A reflectance head lights one test pad and measures its colour. It splits into two halves on the plane of the optical axes; this is the half next to the carriage. Datum: the pad's top, on the lamp's axis; x toward the detector, z up.

- Light falls straight down; the detector looks at 45°, its centre 27 mm from the datum
- Lamp: 3.6 mm in diameter, tip at z 29.1, with a 5 mm square base from z 33.1 to 38.8
- Detector: a case of 10.6 x 2 x 7 mm, with four windows in its front, together 7 x 4 mm, and a 3.2 mm ferrule for its lead at the back
- The pad is 5 mm wide; light must stay on it and reach the detector only from it
- The carriage's face is 6 mm behind the split, with screw bosses at x ±9.5, z 34.5
- The head passes over a cover plate whose top is at z 7.2
- The lamp's seat reaches about 80 °C
- Two in each instrument, 6,000 a year

Stray light is the enemy here, so the inside matters more than the outside. The half is moulded in black polycarbonate, which stands the lamp's 80 °C. One core forms all the chambers, so their places relative to each other come from the tool.

Light passes a 2.4 mm hole under the lamp and a 1.6 x 2 mm aperture in the underside. By these two the spot on the pad is at most about 3.4 mm across the strip and 4 mm along it, inside the 5 mm pad. A zigzag wall and a small trap separate the lamp's room from the detector's, so no straight path joins them. The detector sees out through a slanting channel that widens toward it.

Lamp base and detector lie in fitted pockets, each half as deep as the part, and the other half closes over them. Two 1.9 mm pins align the halves, and two screw eyes meet the carriage's bosses. The underside stands 8.5 mm over the pad, 1.3 mm clear of the cover plate.

The model, in CadQuery:

```python
"""Readhead body."""

import math
import cadquery as cq

DRAFT = 1
RIB_DRAFT = 0.6
PIN_DRAFT = 0.8
BOSS = 6.4
RAIL_Z = 62
PAD_Z = RAIL_Z + 1  # top of a wet pad
HEAD_Z = 71.5
HEAD_HALF = 6
HEAD_EARS = [(-9.5, 26), (9.5, 26)]


def polar(radius, angle, centre=(0, 0)):
    return centre[0] + radius * math.cos(math.radians(angle)), centre[1] + radius * math.sin(math.radians(angle))


def about(middle, size):
    return middle - size / 2, middle + size / 2


def inset(corners, distance):
    """The corners of a counterclockwise outline with every side moved inward."""
    moved = []
    for i, (x, y) in enumerate(corners):
        before, after = corners[i - 1], corners[(i + 1) % len(corners)]
        a = math.atan2(y - before[1], x - before[0]) + math.pi / 2
        b = math.atan2(after[1] - y, after[0] - x) + math.pi / 2
        scale = distance / (1 + math.cos(a - b))
        moved.append((x + scale * (math.cos(a) + math.cos(b)), y + scale * (math.sin(a) + math.sin(b))))
    return moved


def prism(height, corners, draft=0):
    """A prism from Z = 0 to height, narrowing by the draft; corners run counterclockwise."""
    if not draft:
        return cq.Workplane("XY").polyline(corners).close().extrude(height)
    base = [(x, y, 0) for x, y in corners]
    end = [(x, y, height) for x, y in inset(corners, abs(height) * math.tan(math.radians(draft)))]
    sides = [[base[i - 1], base[i], end[i], end[i - 1]] for i in range(len(base))]
    faces = [cq.Face.makeFromWires(cq.Wire.makePolygon(points, close=True)) for points in [base, end, *sides]]
    return cq.Workplane(obj=cq.Solid.makeSolid(cq.Shell.makeShell(faces)))


def pad(height, across, up, draft=0):
    return prism(height, [(across[0], up[0]), (across[1], up[0]), (across[1], up[1]), (across[0], up[1])], draft)


def posts(height, centres, d, draft):
    end = d / 2 - abs(height) * math.tan(math.radians(draft))
    post = cq.Solid.makeCone(d / 2, end, abs(height), cq.Vector(0, 0, 0), cq.Vector(0, 0, height))
    return cq.Workplane("XY").pushPoints(centres).eachpoint(lambda loc: post.moved(loc))


HEAD_OUTLINE = [(-16, 0), (27, 0), (27, 5.5), (11.8, 20.7), (-16, 20.7)]
HEAD_PINS = [(-12.5, 3.5), (24.3, 2.7)]
LAMP_D, LAMP_BASE, LAMP_SEAT = 3.6, 5, (24.6, 31.5)
LIT_SPOT, VIEW_L = (0, PAD_Z - HEAD_Z), 27  # where the lamp's axis meets the pad, and the detector's distance from it
DETECTOR, DETECTOR_SPOT = (10.6, 2, 7), polar(VIEW_L, 45, LIT_SPOT)
VIEW = [(4, 2.3), (24, 3.7)]  # distance from the spot, and half width of the way that all four windows see it through


def readhead_block():
    """X across the strip, Y up from the underside, and the joint between the halves at Z = 0."""
    return (
        prism(-HEAD_HALF, HEAD_OUTLINE, DRAFT)
        .union(pad(-4, (-4, 4), (20, LAMP_SEAT[1]), DRAFT))
        .union(pad(-2, about(0, 19), (20, 28)))
        .union(posts(-HEAD_HALF, HEAD_EARS, BOSS + 0.6, DRAFT))
    )


def readhead_half():
    room = 1.5 - HEAD_HALF
    slanted = lambda u, v: [polar(a, -45, polar(b, 45, DETECTOR_SPOT)) for a, b in ((u[0], v[0]), (u[1], v[0]), (u[1], v[1]), (u[0], v[1]))]
    lamp = (
        cq.Workplane("XY")
        .polyline([(0, 18.5), (1.2, 18.5), (1.2, 20), (LAMP_D / 2 + 0.2, 20.4), (LAMP_D / 2 + 0.2, LAMP_SEAT[0] + 1), (1.7, LAMP_SEAT[0] + 1), (1.7, LAMP_SEAT[1]), (0, LAMP_SEAT[1])])
        .close()
        .revolve(360, (0, 0, 0), (0, 1, 0))
    )
    return (
        readhead_block()
        # lamp room, light trap and detector room, with the zigzag wall between them
        .cut(prism(room, [(-10.4, 1.5), (2, 1.5), (2, 5), (3, 6.8), (6.4, 7.8), (6.4, 10), (2.8, 14), (3.8, 19.2), (-14.5, 19.2), (-14.5, 5.6), (-10.4, 5.6)], DRAFT))
        .cut(prism(room, [(3.6, 1.5), (12.8, 1.5), (8.2, 6.4), (5.8, 5.6), (6.2, 4.6), (3.6, 3.8)], DRAFT))
        .cut(prism(room, [(15.2, 1.5), (21.8, 1.5), (21.8, 5), (9.6, 17.2), (9.6, 19.2), (5.5, 19.2), (4.6, 14.4), (8.4, 10.2), (8.4, 8.4)], DRAFT))
        .cut(pad(-1, (-0.8, 0.8), (-1, 2)))  # aperture that lights the pad
        .cut(prism(-2.5, [polar(side * width, -45, polar(reach, 45, LIT_SPOT)) for side in (1, -1) for reach, width in VIEW[::side]]))
        .cut(prism(-DETECTOR[2] / 2 - 0.05, slanted(about(0, DETECTOR[0] + 0.1), about(0, DETECTOR[1] + 0.1)), RIB_DRAFT))
        .cut(prism(-2.2, slanted((-4.2, 4.2), (-3, 3))))
        .cut(lamp)
        .cut(pad(-LAMP_BASE / 2, about(0, LAMP_BASE + 0.05), (LAMP_SEAT[0], LAMP_SEAT[1] - 1.2)))  # seat of the lamp's square base
        .cut(posts(-HEAD_HALF, HEAD_EARS, 3.2, PIN_DRAFT))
    )


result = readhead_half().union(posts(2, HEAD_PINS, 1.9, 3))
```
